This part carries the left knee's drive and slides on the thigh rod to suit the child's leg. Datum: the knee axis, at the inboard end of the knee bearing.

- Bearing: 65 mm outside, 10 mm wide, running outboard. A gear housing clamps its outer ring from outboard, with its face at 8 mm and four M5 bolts on a 78 mm circle, at 45 degrees.
- Shank hub: 46 mm across, turning on the axis from 0 to 17.5 mm inboard.
- Thigh rod: vertical, 40 mm ahead, 17.5 mm inboard. A glued-in liner, 27 mm outside, guides it from 50 mm below to 15 mm above the axis, with a 30 mm flange on top.
- Length nut: 38 mm across, turning on the liner's lowest 10 mm, with its top face 40 mm below the axis. It ties the liner to the rod's thread.
- A clamp lever M6 reaches the rod from the front, 8 mm above the axis.
- A 6 mm stop pin points inboard, 38.5 mm from the axis, to the rear and 10 degrees below level.

The drive peaks at 48 N m, and the child's 392 N comes up the leg. 100 a year.

Bearing seat and rod bore must stay square to each other, so both are milled in one piece. A disc of 88 mm, 12 mm thick, holds the drive. Its 65 mm seat is 8 mm deep, so the 10 mm bearing stands proud and the housing can clamp it. A shoulder with a 55 mm opening backs the ring and lets the hub through. The tie bolts' M5 threads go right through the disc.

The rod's sleeve stands on the inboard face, 55 mm long, from the length nut to the liner's flange. Space is tight behind it: the wall there is 2.5 mm, and still passes the turning hub by only 1 mm. The inboard wall is also 2.5 mm. I use 7075-T6 because these walls can't grow. In front the wall is 7.5 mm, which gives the lever its thread.

The disc's lower front is squared out to meet the sleeve along its whole length below the axis. The stop pin's hole is reamed 0.02 mm under size to hold it.

CAD program (FreeCAD, mm):

```python
"""Left knee carrier. x runs to the rear, y up and z outboard.

The origin is on the knee axis at the disc's inboard face, 4 mm inboard of the brief's datum.
"""

import math
import FreeCAD as App
import Part
from FreeCAD import Vector

PITCH = {3: 0.5, 4: 0.7, 5: 0.8, 6: 1.0, 8: 1.25, 10: 1.5, 12: 1.75}
CORE = {3: 2.5, 4: 3.3, 5: 4.2, 6: 5.0, 8: 6.8, 10: 8.5, 12: 10.2}
PIN_PRESS = 0.02  # a hole is reamed this much under its m6 dowel pin
EDGE = 0.5  # lead-in on bores, spigots and shaft ends


def polar(radius, degrees):
    return radius * math.cos(math.radians(degrees)), radius * math.sin(math.radians(degrees))


def circle_of(diameter, count, first=0):
    return [polar(diameter / 2, first + 360 * k / count) for k in range(count)]


PLATE_T = 12
JOINT_PLATE_D = 88
LINK_Z = (-13.5, -1)
ROLLER = dict(bore=40, outside=65, z=(4, 14))  # crossed roller bearing CRBH 4010
TIE_BOLTS = circle_of(78, 4, 45)
GEAR_HOUSING_BORE = 55
STOP_PIN_D = 6
STOP_PIN_R = 38.5
KNEE_TRACK = -55
KNEE_RANGE = (0, 90)
THIGH_ROD_Y = -40
LINER_D = 27
LINER_Z = (-40, 15)
THIGH_LEVER_Z = 8
LINER_COLLAR_D = 30
CARRIER_X, CARRIER_W, CARRIER_ROUND = (-61, -24), 32, 12
PLATE_FILLET = 10

KNEE_STOPS = [polar(STOP_PIN_R, KNEE_TRACK + sum(KNEE_RANGE) / 2)]


def holes(part, diameter, spots, start, end):
    """Cuts round holes along z, between two heights."""
    low = min(start, end)
    for x, y in spots:
        part = part.cut(Part.makeCylinder(diameter / 2, abs(end - start), Vector(x, y, low)))
    return part


def tapped(part, size, spots, face, depth):
    """Blind threads from a face, toward the sign of depth; the core runs three pitches further."""
    part = holes(part, size, spots, face, face + depth)
    return holes(part, CORE[size], spots, face, face + depth + math.copysign(3 * PITCH[size], depth))


def joint_plate():
    """The disc with its square lower front corner, filleted where the two meet."""
    r, f = JOINT_PLATE_D / 2, PLATE_FILLET
    bottom = LINER_Z[0]
    centre = Vector(-math.sqrt((r + f) ** 2 - (bottom - f) ** 2), bottom - f, 0)
    on_disc = centre * (r / (r + f))
    on_bottom = Vector(centre.x, bottom, 0)
    middle = centre + (Vector(0, 1, 0) - centre * (1 / (r + f))).normalize() * f
    front, corner = Vector(-r, 0, 0), Vector(-r, bottom, 0)
    profile = Part.Wire([
        Part.Arc(front, Vector(*polar(r, 45), 0), on_disc).toShape(),
        Part.Arc(on_disc, middle, on_bottom).toShape(),
        Part.LineSegment(on_bottom, corner).toShape(),
        Part.LineSegment(corner, front).toShape(),
    ])
    return Part.Face(profile).extrude(Vector(0, 0, PLATE_T))


def rod_sleeve():
    inner = LINK_Z[0] - CARRIER_W / 2
    sleeve = Part.makeBox(CARRIER_X[1] - CARRIER_X[0], LINER_Z[1] - LINER_Z[0], CARRIER_W,
                          Vector(CARRIER_X[0], LINER_Z[0], inner))
    edges = [e for e in sleeve.Edges if abs(e.CenterOfMass.z - inner) < 0.1 and e.BoundBox.YLength > 1]
    return sleeve.makeFillet(CARRIER_ROUND, edges)


def joint_seat(part, pins):
    origin = [(0, 0)]
    part = holes(part, GEAR_HOUSING_BORE, origin, 0, PLATE_T)
    part = holes(part, ROLLER["outside"], origin, ROLLER["z"][0], PLATE_T)
    seat_r = ROLLER["outside"] / 2
    part = part.cut(Part.makeCone(seat_r, seat_r + EDGE, EDGE, Vector(0, 0, PLATE_T - EDGE)))
    part = tapped(part, 5, TIE_BOLTS, PLATE_T, -PLATE_T - 0.5)
    return holes(part, STOP_PIN_D - PIN_PRESS, pins, 0, PLATE_T)


def make_left_knee_carrier():
    part = joint_plate().fuse(rod_sleeve()).removeSplitter()
    part = joint_seat(part, KNEE_STOPS)

    # room for the liner's collar, then the liner's bore
    along_y = Vector(0, 1, 0)
    part = part.cut(Part.makeCylinder((LINER_COLLAR_D + 1) / 2, JOINT_PLATE_D / 2 - LINER_Z[1],
                                      Vector(THIGH_ROD_Y, LINER_Z[1], LINK_Z[0]), along_y))
    part = part.cut(Part.makeCylinder(LINER_D / 2, LINER_Z[1] - LINER_Z[0],
                                      Vector(THIGH_ROD_Y, LINER_Z[0], LINK_Z[0]), along_y))

    # thigh lever hole, from the front into the bore
    part = part.cut(Part.makeCylinder(3, THIGH_ROD_Y - CARRIER_X[0],
                                      Vector(CARRIER_X[0], THIGH_LEVER_Z, LINK_Z[0]), Vector(1, 0, 0)))
    return part.removeSplitter()


result = make_left_knee_carrier()
Part.show(result)
```
